The tilting arm of an exercise machine ends in a hinge; this is the arm's half of it. Distances run along the arm from the pivot.

- Arm: steel tube, 60 outside, 57 bore, mouth at 28 mm. An M6 bolt parallel to the pivot crosses it at 57 mm, and a 3.9 mm screw enters front and back there. A notch in one side of the mouth sets the angle: a 7.4 mm hole centred 2.6 mm in from the edge, so 5.3 mm wide at the edge and 6.3 mm deep.
- Other half: a tongue up to 26.5 mm wide with a rounded end of 29.5 mm radius, on a steel sleeve 26.75 mm long. Its 60 mm collar lies 29 mm from the pivot. The arm leans forward out of line with the post, by 14.5 to 53.5 degrees.
- Pivot: M10 bolt, 20 mm washer and lock nut; nothing may snag clothing.
- A 7 mm cable and its plug, 13 mm across, pass through. A 45 mm tube begins at 44 mm inside the arm.
- Load: 900 N at the pivot, with 23 N m of sideways twist.
- Indoors; 4,000 a year.

A hollow plug, a fork, a cable way and sunk seats for bolt and nut would take many operations in steel. Moulded in glass-filled nylon they come in one shot, with side cores for the two seats. The cross holes are drilled in a jig.

The plug is 56.4 mm across and 46 mm long, with a bore of about 52 mm that clears the inner tube. A pip in the tube's notch sets the angle.

The fork opens 26.9 mm, just over the sleeve, so the bolt clamps the sleeve and the tongue still swings. The legs are parts of a ball about the pivot, which keeps them 2.5 mm off the collar at every angle.

At the pivot each wall is 4 mm thick. One may take 900 / 2 + 23 N m / 0.031 m = 1,190 N, which is 30 MPa over 10 x 4 mm; this is to be tested.

A 15 mm opening passes the plug. Ribs beside the hexagonal pocket hold the nut.

CAD program (CadQuery, mm):

```python
"""Knuckle fork."""

import math
import cadquery as cq

M6_CLEAR = 6.6
COLUMN_D = 60
ARM_START = 28
KNUCKLE_BOLT = 57
KNUCKLE_SCREW_HOLE = 4
PLUG_D, PLUG_END = 56.4, 74
FORK_GAP, FORK_WALL, FORK_BORE = 26.9, 4, 52
FORK_LIP_BACK, FORK_LIP_FRONT = 14, 22
FORK_WINDOW_X, FORK_WINDOW_D = -9, 15
PIVOT_NUT_AF = 16.3
PIVOT_HEAD_HOLE = 20.4
NUT_RIB_T, NUT_RIB_TOP = 3, 6  # two ribs hold the pivot's nut
SLEEVE_BORE = 10.2
PIP_W = 4.8
PIP_H = 5.5


def sin(degrees):
    return math.sin(math.radians(degrees))


def cos(degrees):
    return math.cos(math.radians(degrees))


def tan(degrees):
    return math.tan(math.radians(degrees))


def turned(*profile):
    """A body of revolution about Z through points (radius, z)."""
    return cq.Workplane("XZ").polyline(profile).close().revolve(360, (0, 0, 0), (0, 1, 0))


def post(d, start, end, draft):
    """A round boss or core along Z, d across at start, which narrows by its draft toward end."""
    return turned((0, start), (d / 2, start), (d / 2 - abs(end - start) * tan(draft), end), (0, end))


def bullet(r, length, draft, way):
    """A ball of radius r about the origin on a shank that runs toward way and widens by its draft."""
    return (
        cq.Workplane("XZ")
        .moveTo(0, -way * r)
        .threePointArc((r * sin(45), -way * r * cos(45)), (r, 0))
        .lineTo(r + length * tan(draft), way * length)
        .lineTo(0, way * length)
        .close()
        .revolve(360, (0, 0, 0), (0, 1, 0))
    )


def slab(width, start, end, draft):
    """All between two planes across Y, width apart at start, which close in by their draft toward end."""
    far = width / 2 - abs(end - start) * tan(draft)
    return (
        cq.Workplane("YZ")
        .polyline([(-width / 2, start), (width / 2, start), (far, end), (-far, end)])
        .close()
        .extrude(COLUMN_D, both=True)
    )


def cross_hole(plane, z, d):
    """A round core right through the column at height z."""
    return cq.Workplane(plane, origin=(0, 0, z)).circle(d / 2).extrude(COLUMN_D, both=True)


r, seat = COLUMN_D / 2, FORK_GAP / 2 + FORK_WALL

slot = (
    cq.Workplane("XZ")
    .polyline([
        (-2 * r, -2 * r), (2 * r, -2 * r), (2 * r, FORK_LIP_FRONT),
        (0, FORK_LIP_FRONT), (0, FORK_LIP_BACK), (-2 * r, FORK_LIP_BACK),
    ])
    .close()
    .extrude(r, both=True)
    .union(bullet(r + 0.2, r, -0.5, -1))
    .intersect(slab(FORK_GAP + 4 * r * tan(0.5), -2 * r, 2 * r, 0.5))
)

pip = (  # pip for the arm's notch
    cq.Workplane("XZ", origin=(0, 1 - PLUG_D / 2, ARM_START))
    .slot2D(2 * PIP_H, PIP_W, 90)
    .extrude(r - PLUG_D / 2 + 0.7)
)
whole = (
    bullet(r - 0.25, ARM_START, 0.5, 1)
    .union(turned(
        (0, ARM_START), (PLUG_D / 2, ARM_START), (PLUG_D / 2 - 0.42, PLUG_END - 1.5),
        (PLUG_D / 2 - 0.9, PLUG_END), (0, PLUG_END),
    ))
    .union(pip)
)

bridge = (
    cq.Workplane("XZ")
    .polyline([(0, 0), (r, 0), (r, FORK_LIP_FRONT + 3.5), (0, FORK_LIP_FRONT + 3.5)])
    .close()
    .extrude(r, both=True)
    .union(bullet(r + 3.7, 2 * r, 0.5, -1))
    .intersect(slab(2 * seat + 4 * r * tan(0.5), -2 * r, 2 * r, 0.5))
)

room = bullet(FORK_BORE / 2 - PLUG_END * tan(0.5), PLUG_END, 0.5, 1).cut(bridge)
rib_h, rib_w = r + NUT_RIB_TOP, r - seat
rib_growth = 2 * rib_h * tan(0.5)
for way in (-1, 1):
    rib = (
        cq.Workplane("XY", origin=(way * (PIVOT_NUT_AF + NUT_RIB_T - 0.4) / 2, 1 - seat - rib_w / 2, NUT_RIB_TOP))
        .rect(NUT_RIB_T, rib_w)
        .workplane(offset=-rib_h)
        .rect(NUT_RIB_T + rib_growth, rib_w + rib_growth)
        .loft()
    )
    room = room.cut(rib)

window = post(FORK_WINDOW_D, FORK_LIP_FRONT, r + 6, 1).translate((FORK_WINDOW_X, 0, 0))

nut_pocket = (
    cq.Workplane("XZ", origin=(0, -seat, 0))
    .transformed(rotate=(0, 0, 90))
    .polygon(6, PIVOT_NUT_AF / cos(30))
    .workplane(offset=r)
    .polygon(6, (PIVOT_NUT_AF + 2 * r * tan(1)) / cos(30))
    .loft()
)

head_pocket = post(PIVOT_HEAD_HOLE, seat, seat + r, -1).rotate((0, 0, 0), (1, 0, 0), -90)

result = (
    whole
    .cut(slot)
    .cut(room)
    .cut(window)
    .cut(nut_pocket)
    .cut(head_pocket)
    .cut(cross_hole("XZ", KNUCKLE_BOLT, M6_CLEAR))
    .cut(cross_hole("YZ", KNUCKLE_BOLT, KNUCKLE_SCREW_HOLE))
    .cut(cross_hole("XZ", 0, SLEEVE_BORE))
)
```
